- The working surface of a low table under a laser cutting robot. Fixtures stand anywhere on it.
- Datum: the table's centre, y along its length. The welded frame below measures 2,500 x 3,550 mm over its outside.
- Edge rails 120 mm wide run between 200 mm square corner legs. Four cross members, 50 mm wide, lie at y ±350 and ±1,050. The top is welded to rails and cross members.
- Load: two fixtures of up to 300 kg, one towards each end. Between its supports the surface should sag less than 2 mm under one.
- Hot spatter and slag fall on it.
- An M6 earth screw is fitted from below at x 0, y 1,500.
- 60 a year.

The widest bay between supports is 650 mm, so sag there sets the thickness. I put a whole fixture, 3 kN, on a strip 500 mm wide in mid-bay. At 12 mm the stress is 3,000 x 650 / 4 / 12,000 = 41 MPa and the strip sags 1.1 mm. At 8 mm it would sag 3.8 mm and miss the limit.

One S235 plate of 2,500 x 3,550 x 12 mm covers the frame flush to its edges, which leaves no joint for slag to lodge in. It weighs about 840 kg. Steel also takes hot spatter without harm.

The plate is laser cut, with 8 mm corner radii so that nobody is caught by a sharp corner at knee height. The earth screw has an M6 thread tapped through the plate. There is no grid of fixture holes, since each customer's fixtures differ and holes can be drilled on site.

The model, in CadQuery:

```python
"""Table top."""

import cadquery as cq

TABLE_W, TABLE_D = 2500, 3550
TABLE_TOP = 12
TABLE_EARTH = (0, 1500)
EARTH_SCREW_M = 6
CORNER_RADIUS = 8

result = (
    cq.Workplane("XY")
    .box(TABLE_W, TABLE_D, TABLE_TOP, centered=(True, True, False))
    .edges("|Z")
    .fillet(CORNER_RADIUS)
    .faces(">Z")
    .workplane(origin=(0, 0, TABLE_TOP))
    .pushPoints([TABLE_EARTH])
    .hole(EARTH_SCREW_M)
)
```
